- Carries a 60 mm square screwdriver module on a machine's slide plate and takes the bit's thrust. Datum: centre of the front face, z rearward.
- Slide plate, on the front face: four M4 screws on a 48 mm square, reaching up to 8 mm in; two 4 mm pins at x = ±22.5, up to 6 mm in.
- Bearing flange: a 32 mm cylinder from the front, its rear end at z = 12.7. Four M2.5 threads open rearward in it, on a 27 mm circle at 45°.
- A 22 mm bearing ring lies flush with that end and pushes rearward with up to 170 N, preload included. Its face runs in to 17.5 mm diameter.
- Motor plate at z = 20: a 38 mm pilot 4.5 mm high with a 33 mm bore, four M4 threads at (±21.5, ±12), a 3 mm dowel at (0, -23) standing out 4 mm.
- A 19 mm coupling turns on the axis from z = 15.
- Reaction torque 0.95 N m. Stations at 70 mm pitch.
- 1,500 a year.

The thrust decides the middle of this part. A 2.5 mm web stays between the flange's recess and the rear pocket, with a 20 mm hole that clears the 19 mm coupling. The bearing ring covers the 1 mm ledge between 20 and 22 mm, but its corner takes 0.3 to 0.6 mm, which at worst leaves contact only out to 20.8 mm: 26 mm², so 6.6 MPa at 170 N. Taken as a cantilever from the 32 mm recess, the web sees 170 N × 5.8 mm over 100 mm of circumference, about 9 MPa, which is little for 6061-T6.

It is milled from plate in two set-ups, front and rear, and left bare. The coupling absorbs what offset is left between the two bores.

The M4 screws to the motor plate sit in counterbores 8 mm wide and 6 mm deep, so their heads stay 2 mm below the mounting face. The pilot does the centring. The dowel only sets the angle, so its hole is 3.1 mm and 5 mm deep, free of the pin's sides and end.

The model, in build123d:

```python
"""Mounting block."""

import math
from build123d import *

WIDTH = 60
BLOCK_H = 20
EDGE, LEAD_IN = 0.3, 0.5
DRILL_POINT = 140
THREADS = {2.5: (0.45, 2.05, 2.9), 3: (0.5, 2.5, 3.4), 4: (0.7, 3.3, 4.5)}
PAST_THREAD = 3  # pitches of drilled hole under a blind thread
REAM_STOCK, PAST_REAM = 0.2, 1
BLOCK_CHAMFER = 2.5
WEB_T, WEB_HOLE, POCKET_D = 2.5, 20, 38  # the web behind the flange takes the thrust of the rear bearing's outer ring
BLOCK_SCREW_X, BLOCK_SCREW_Y, BLOCK_CBORE_D, BLOCK_CBORE_DEPTH = 43, 24, 8, 6  # four M4 beside the flange
MOUNT_SQUARE, MOUNT_THREAD = 48, 8  # machine mount, four M4
HOST_PIN_SPAN, HOST_PIN_D, HOST_PIN_DEPTH = 45, 4, 6  # H7 for the host's ISO 2338 pins
DOWEL_AT = (0, -23)
DOWEL_SLIP = 3.1
DOWEL_ROOM = 5
FLANGE_D = 32
FLANGE_BOLT_CIRCLE = 27
BEARING = (8, 16, 5, 10.6)  # 688ZZ
THRUST_BEARING = (8, 22, 7, 12.5)  # 608ZZ takes all the thrust: C0 1,370 N, so 340 N for good and over 1,000 N in a knock
JOURNAL_D, SEAT_D, BEARING_W = BEARING[:3]
_, THRUST_SEAT_D, THRUST_BEARING_W, _ = THRUST_BEARING
SPACER_L = 8
NOSE_OUT = 25
CHUCK_L = 16.2
COLLAR_T = 1
STEP_T = 0.5


def point_length(d, angle=DRILL_POINT):
    return d / 2 / math.tan(math.radians(angle / 2))


Z_SPINDLE = -NOSE_OUT
Z_BEARING = Z_SPINDLE + CHUCK_L + COLLAR_T + STEP_T
Z_SPACER = Z_BEARING + BEARING_W
Z_THRUST_BEARING = Z_SPACER + SPACER_L
Z_SHIM = Z_THRUST_BEARING + THRUST_BEARING_W
RECESS_DEPTH = Z_SHIM


def grid(x, y):
    return [(sx * x / 2, sy * y / 2) for sx, sy in ((1, 1), (-1, 1), (-1, -1), (1, -1))]


def on_circle(d, *angles):
    return [(d / 2 * math.cos(math.radians(a)), d / 2 * math.sin(math.radians(a))) for a in angles]


BLOCK_SCREWS = grid(BLOCK_SCREW_X, BLOCK_SCREW_Y)
MOUNT_HOLES = grid(MOUNT_SQUARE, MOUNT_SQUARE)
HOST_PINS = on_circle(HOST_PIN_SPAN, 0, 180)
FLANGE_SCREWS = on_circle(FLANGE_BOLT_CIRCLE, 45, 135, 225, 315)
UP = (Align.CENTER, Align.CENTER, Align.MIN)
DOWN = (Align.CENTER, Align.CENTER, Align.MAX)
FLIP = (180, 0, 0)


def half_section(points):
    """The sketch of a turned shape, from its (radius, z) corners."""
    with BuildSketch(Plane.XZ) as sketch:
        with BuildLine():
            Polyline(*points, close=True)
        make_face()
    return sketch.sketch


def drilled(d, depth, angle=DRILL_POINT, mouth=0):
    """A blind hole that runs down from z = 0 and ends in the drill's point."""
    with BuildPart(mode=Mode.PRIVATE) as hole:
        revolve(half_section([(0, 0), (d / 2, 0), (d / 2, -depth), (0, -depth - point_length(d, angle))]), Axis.Z)
        if mouth:
            Cone(d / 2, d / 2 + mouth, mouth, align=DOWN)
    return hole.part


def stepped(d, depth, pilot_d, pilot_depth):
    """A tapped or reamed blind hole, with its lead-in and the drilled hole that goes on under it."""
    with BuildPart(mode=Mode.PRIVATE) as hole:
        revolve(half_section([(0, 0), (d / 2 + EDGE, 0), (d / 2, -EDGE), (d / 2, -depth), (pilot_d / 2, -depth), (pilot_d / 2, -pilot_depth),
                              (0, -pilot_depth - point_length(pilot_d))]), Axis.Z)
    return hole.part


def tap_drill_depth(d, depth, past=PAST_THREAD):
    return depth + past * THREADS[d][0]


def tapped(d, depth, past=PAST_THREAD):
    return stepped(d, depth, THREADS[d][1], tap_drill_depth(d, depth, past))


def reamed(d, depth):
    return stepped(d, depth, round(d - REAM_STOCK, 1), depth + PAST_REAM)


def from_rear(places, z):
    return [Location((x, y, z)) for x, y in places]


def from_front(places, z):
    return [Location((x, y, z), FLIP) for x, y in places]


def outline_at(part, z):
    return part.faces().filter_by(Plane.XY).filter_by_position(Axis.Z, z - 0.01, z + 0.01).sort_by(SortBy.AREA)[-1].outer_wire().edges()


def circle_at(part, d, z):
    return [e for e in part.edges().filter_by(GeomType.CIRCLE) if abs(2 * e.radius - d) < 0.01 and (e.arc_center - Vector(0, 0, z)).length < 0.01]


mount_thread, host_pin, dowel_hole = tapped(4, MOUNT_THREAD), reamed(HOST_PIN_D, HOST_PIN_DEPTH), drilled(DOWEL_SLIP, DOWEL_ROOM, mouth=EDGE)
with BuildPart() as block:
    with BuildSketch() as outline:
        Rectangle(WIDTH, WIDTH)
        chamfer(outline.vertices(), BLOCK_CHAMFER)
    extrude(amount=BLOCK_H)
    chamfer(outline_at(block, 0), LEAD_IN)
    Cylinder(FLANGE_D / 2, RECESS_DEPTH, align=UP, mode=Mode.SUBTRACT)  # H7 for the round flange
    with Locations((0, 0, RECESS_DEPTH + WEB_T)):
        Cylinder(POCKET_D / 2, BLOCK_H, align=UP, mode=Mode.SUBTRACT)  # room for the coupling, H7 for the plate
    Hole(WEB_HOLE / 2)  # passes the coupling's hub
    chamfer(circle_at(block, FLANGE_D, 0) + circle_at(block, POCKET_D, BLOCK_H), EDGE)
    with Locations(*FLANGE_SCREWS):
        Hole(THREADS[2.5][2] / 2)
    with Locations(*from_front(BLOCK_SCREWS, 0)):
        CounterBoreHole(THREADS[4][2] / 2, BLOCK_CBORE_D / 2, BLOCK_CBORE_DEPTH)
    with Locations(*from_front(MOUNT_HOLES, 0)):
        add(mount_thread, mode=Mode.SUBTRACT)
    with Locations(*from_front(HOST_PINS, 0)):
        add(host_pin, mode=Mode.SUBTRACT)
    with Locations(*from_rear([DOWEL_AT], BLOCK_H)):
        add(dowel_hole, mode=Mode.SUBTRACT)

result = block.part
```
